The left side of a welding robot's elbow is open for its two motors; this part closes it against dust, splashes and spatter. Datum: the elbow axis, x forward, y left, z up. The housing's rim is at y 56. It runs round the axis at radius 80, behind it straight from x −80 beside the axis to −74 at the top, up to z 197 and forward to x 124, with a hollow of radius 57 about (140, 22). M4 threads (x, z): (0, −74.5), (−69, −28), (−73, 45), (−70.5, 122), (−64, 189), (25, 192.5), (115, 189), (117, 91), (74, −35), (84, 10); the last two stand in round lobes of the rim, of radius 7.5. The elbow motor lies on the axis out to y 125, within radius 53, 47 from y 67 to 109, and 32 beyond. The second motor, centred at z 78, reaches y 61.7 between x −45 and 49, its bracket included; its round end cap reaches 55.7 back to x −67.5. The feeder overhangs from z 209. Removed for service; 300 a year.

Two motors stand out of the rim by different amounts, so the cover has two heights. A shallow dish rises to y 75 and clears the second motor by about 9 mm. On the elbow axis a tapering dome reaches y 133 and leaves 4 mm beyond the motor's end.

Such a shape with a flat seat is a natural sand casting. A356 keeps it light on a moving arm and stands up to spatter better than plastic. Walls are 4 mm, the flange 6, and the sides have draft. Only the seat, screw holes and one pocket are machined. The seat is bedded in sealant, renewed whenever the cover has been off, since two bare faces would let splashes through.

That pocket is for the second motor's end cap, which comes within 0.3 mm of the rim's plane just where the flange lies over it. Milling the flange 2 mm deeper there gives 2.3 mm of room. The two front screws stand right on the rim's edge, so the flange grows round lobes to hold them.

CAD program (build123d, mm):

```python
"""Elbow cover."""

import math
from typing import NamedTuple
from build123d import *

J4_Z = 140
FRONT, BACK, LEFT, RIGHT, UP, DOWN = (Vector(v) for v in ((1, 0, 0), (-1, 0, 0), (0, 1, 0), (0, -1, 0), (0, 0, 1), (0, 0, -1)))
RISING = (Align.CENTER, Align.CENTER, Align.MIN)
STOCK, DRAFT = 3, 1.5  # machining stock and draft of the sand castings
PITCH = {3: 0.5, 4: 0.7, 5: 0.8, 6: 1, 8: 1.25, 10: 1.5, 12: 1.75, 14: 2, 16: 2}
CLEARANCE = {3: 3.4, 4: 4.5, 5: 5.5, 6: 6.6, 8: 9, 10: 11, 12: 13.5, 14: 15.5, 16: 18}
SPOT_FACE = {3: 6.5, 4: 8, 5: 10, 6: 11, 8: 15, 10: 18, 12: 20, 14: 24, 16: 28}


def facing(point, way, x=None):
    """A place at the point, with its z along the way."""
    return Plane(Vector(point), x or (UP if abs(way.X) > 0.9 else FRONT), way).location


def at(place, *point):
    return (place * Pos(*point)).position


def along(place, way):
    return at(place, *way) - place.position


def ring(centre, way, pcd, count, start=0):
    return [at(facing(centre, way) * Rot(0, 0, start + k * 360 / count), pcd / 2, 0, 0) for k in range(count)]


class Bolts(NamedTuple):
    """Like screws: where their heads bear, the way the heads look, thread, length, and what they clamp."""
    heads: list
    way: Vector
    d: float
    length: float
    grip: float
    fine: float = 0

    @property
    def pitch(self):
        return self.fine or PITCH[self.d]

    @property
    def mouths(self):
        return [Vector(p) - self.way * self.grip for p in self.heads]

    @property
    def thread(self):
        return self.length - self.grip + 2 * self.pitch

    @property
    def core(self):
        return round(self.d - self.pitch + 0.001, 1)

    @property
    def drilled(self):
        return self.thread + 2 * self.pitch

    def moved(self, place):
        return self._replace(heads=[at(place, *p) for p in self.heads], way=along(place, self.way))


class Land(NamedTuple):
    """A machined flat: its plane, the corner circles of its outline, and the height that is cleared over it."""
    plane: Plane
    corners: list
    depth: float


def side(y):
    """The plane at y, in which x and z are sketched; it looks to the right."""
    return Plane.XZ.offset(-y)


def corners(x0, y0, x1, y1, r):
    return [(x0 + r, y0 + r, r), (x1 - r, y0 + r, r), (x1 - r, y1 - r, r), (x0 + r, y1 - r, r)]


def arcs(circles, inset=0):
    """Start, middle and end of each arc of a band laid anticlockwise round circles (x, y, r); r is negative where it is hollow."""
    normals = [math.atan2(b[1] - a[1], b[0] - a[0]) - math.acos((a[2] - b[2]) / math.dist(a[:2], b[:2])) for a, b in zip(circles, circles[1:] + circles[:1])]
    found = []
    for (x, y, r), start, end in zip(circles, normals[-1:] + normals[:-1], normals):
        turn = (end - start) % math.tau - (math.tau if r < 0 else 0)
        found.append([(x + (r - inset) * math.cos(start + turn * k), y + (r - inset) * math.sin(start + turn * k)) for k in (0, 0.5, 1)])
    return found


def outline(plane, circles, inset=0):
    found = arcs(circles, inset)
    with BuildSketch(plane) as sketch:
        with BuildLine():
            for arc, following in zip(found, found[1:] + found[:1]):
                ThreePointArc(*arc)
                Line(arc[2], following[0])
        make_face()
    return sketch.sketch


def polygon(plane, points):
    with BuildSketch(plane) as sketch:
        Polygon(*points, align=None)
    return sketch.sketch


def turned(profile, place=Location(), mode=Mode.ADD):
    """Revolves a profile of (radius, height) about the z of a place."""
    revolve(polygon(Plane(place * Plane.XZ.location), profile), Axis(place), mode=mode)


def rod(start, way, d, length, mode=Mode.ADD, d_end=None):
    with Locations(facing(start, way)):
        if d_end:
            Cone(d / 2, d_end / 2, length, align=RISING, mode=mode)
        else:
            Cylinder(d / 2, length, align=RISING, mode=mode)


def sink(points, way, profile):
    """Cuts a turned hole at each point."""
    with BuildPart() as tool:
        turned(profile)
    with Locations(*[facing(p, way) for p in points]):
        add(tool.part, mode=Mode.SUBTRACT)


def level(*lands):
    for land in lands:
        extrude(outline(land.plane, land.corners), land.depth, dir=land.plane.z_dir, mode=Mode.SUBTRACT)


def clearance(bolts, sunk=0, over=STOCK):
    """Clearance holes; with a counterbore or spot face that clears so high over the heads' seat."""
    r, wide = CLEARANCE[bolts.d] / 2, SPOT_FACE[bolts.d] / 2
    top = [(r, 0), (wide, 0), (wide, sunk), (0, sunk)] if sunk else [(r, over), (0, over)]
    sink(bolts.heads, bolts.way, [(0, -bolts.grip - 0.5), (r, -bolts.grip - 0.5), *top])


def lean(height, angle=DRAFT):
    return height * math.tan(math.radians(angle))


def edges_at(part, axis, value):
    """The edges that lie in the plane where x, y or z has that value."""
    return [e for e in part.edges() if all(abs(getattr(e @ t, axis) - value) < 1e-3 for t in (0, 0.3, 0.6, 1))]


class Servo(NamedTuple):
    """AC servo with holding brake and absolute encoder. The flange face is z = 0, the shaft points up, the leads' outlets stand on the side toward x."""
    watts: int
    torque: float
    grams: int
    side: float
    flange: float
    length: float
    pilot: float
    pilot_h: float
    pcd: float
    screw: int
    screw_l: int
    shaft: float
    shaft_l: float
    key: int
    key_l: int
    end_screw: int

    @property
    def bolts(self):
        return Bolts(ring((0, 0, -self.flange), DOWN, self.pcd, 4, 45), DOWN, self.screw, self.screw_l, self.flange)

    @property
    def brake_z(self):
        return -round(0.58 * self.length)

    @property
    def encoder_z(self):
        return -round(0.8 * self.length)

    @property
    def bearing(self):
        """Bore, outside diameter and width."""
        return self.shaft + 3, round(0.45 * self.side), round(0.12 * self.side)

    @property
    def shoulder(self):
        return math.ceil(self.pilot_h) + 1

    @property
    def outlets(self):
        """Middle and size of the moulded outlets of the power lead and the encoder lead, which run along the body."""
        size = max(OUTLET, round(0.14 * self.side))
        return ((self.side / 2 + size / 2, -size / 2, self.brake_z + size), size), ((self.side / 2 + OUTLET / 2, OUTLET / 2 + 1, self.encoder_z - OUTLET), OUTLET)


OUTLET = 6
SERVO_200 = Servo(200, 0.64, 1200, 60, 6.5, 112, 50, 3, 70, 4, 12, 11, 30, 4, 16, 4)
HOOD_WALL = 4
ELBOW_SIDE = [(0, 0, 82), (140, 22, -56), (112, 92, 14), (112, 186, 14), (-62, 186, 14)]
ELBOW_RIM_Y = 56
J4_MOTOR_X = 44.5
SIDE_COVER_T, SIDE_DISH_H, SIDE_DISH_INSET, DOME_R, DOME_TOP_R, DOME_Y = 6, 19, 13, 66, 48, 133
LOBES = ((74, -35), (84, 10))
LOBE_R = 7.5
SIDE_BOLTS = Bolts([(x, ELBOW_RIM_Y + SIDE_COVER_T - 0.5, z) for x, z in ((0, -74.5), (-69, -28), (-73, 45), (-70.5, 122), (-64, 189), (25, 192.5), (115, 189), (117, 91), *LOBES)], LEFT, 4, 12, SIDE_COVER_T - 0.5)


class Belt(NamedTuple):
    """HTD 3M belt: teeth on it, on the motor's pulley and on the reducer's. The motor is at the origin, the reducer along x."""
    teeth: int
    small: int
    large: int
    width: float

    @property
    def radii(self):
        return [n * BELT_PITCH / math.tau for n in (self.small, self.large)]

    @property
    def centres(self):
        (r1, r2), c = self.radii, 100
        for _ in range(20):
            a = math.asin((r1 - r2) / c)
            c = (self.teeth * BELT_PITCH - r1 * (math.pi + 2 * a) - r2 * (math.pi - 2 * a)) / (2 * math.cos(a))
        return c

    @property
    def slant(self):
        return math.asin((self.radii[0] - self.radii[1]) / self.centres)

    @property
    def phases(self):
        """How far each pulley is turned so that its grooves take the belt's teeth."""
        top, run = math.pi / 2 - self.slant, self.centres * math.cos(self.slant)
        return math.degrees(top + BELT_PITCH / 2 / self.radii[0]), math.degrees(top - (BELT_PITCH / 2 - run) % BELT_PITCH / self.radii[1])


BELT_PITCH = 3
J4_BELT = Belt(87, 30, 50, 9)
J4_SLANT = 63
J4_TOWARD = Vector(0, -math.cos(math.radians(J4_SLANT)), math.sin(math.radians(J4_SLANT)))
J4_MOTOR_AT = Vector(J4_MOTOR_X, 0, J4_Z) - J4_TOWARD * J4_BELT.centres
J4_CAP_X, J4_RELIEF_W, J4_RELIEF_DEEP = J4_MOTOR_X - SERVO_200.length, 40, 2  # the side cover's lip is relieved over the motor's encoder cap
J4_RELIEF = Land(side(ELBOW_RIM_Y + J4_RELIEF_DEEP), corners(J4_CAP_X - 2, J4_MOTOR_AT.Z - J4_RELIEF_W / 2, J4_CAP_X + 20, J4_MOTOR_AT.Z + J4_RELIEF_W / 2, 8), J4_RELIEF_DEEP + 1)


def side_cover_body(wall):
    low, inset = ELBOW_RIM_Y - STOCK - bool(wall), SIDE_DISH_INSET + wall
    dish = [(0, 0, 82), (140, 22, -56), (106, 98, 22), (104, 178, 22), (-54, 178, 22)]
    with BuildPart() as body:
        loft([outline(side(low), dish, inset), outline(side(ELBOW_RIM_Y + SIDE_DISH_H - wall), dish, inset + lean(SIDE_DISH_H, 3))], ruled=True)
        fillet(edges_at(body, "Y", ELBOW_RIM_Y + SIDE_DISH_H - wall), 7 - wall)
        with BuildPart() as dome:
            rod((0, low, 0), LEFT, 2 * (DOME_R - wall), DOME_Y - wall - low, d_end=2 * (DOME_TOP_R - wall))
            fillet(edges_at(dome, "Y", DOME_Y - wall), 16 - wall)
    return body.part


def side_cover_outside():
    with BuildPart() as cover:
        loft([outline(side(y), ELBOW_SIDE, lean(y)) for y in (ELBOW_RIM_Y - STOCK, ELBOW_RIM_Y + SIDE_COVER_T)], ruled=True)
        add(side_cover_body(0))
        fillet(cover.edges(Select.NEW), 2)
        for x, z in LOBES:
            rod((x, ELBOW_RIM_Y - STOCK, z), LEFT, 2 * (LOBE_R + lean(STOCK)), SIDE_COVER_T + STOCK, d_end=2 * (LOBE_R - lean(SIDE_COVER_T)))
    return cover.part


with BuildPart() as cover:
    add(side_cover_outside())
    add(side_cover_body(HOOD_WALL), mode=Mode.SUBTRACT)
    split(bisect_by=side(ELBOW_RIM_Y), keep=Keep.BOTTOM)
    level(J4_RELIEF)
    clearance(SIDE_BOLTS, 2)

result = cover.part
```
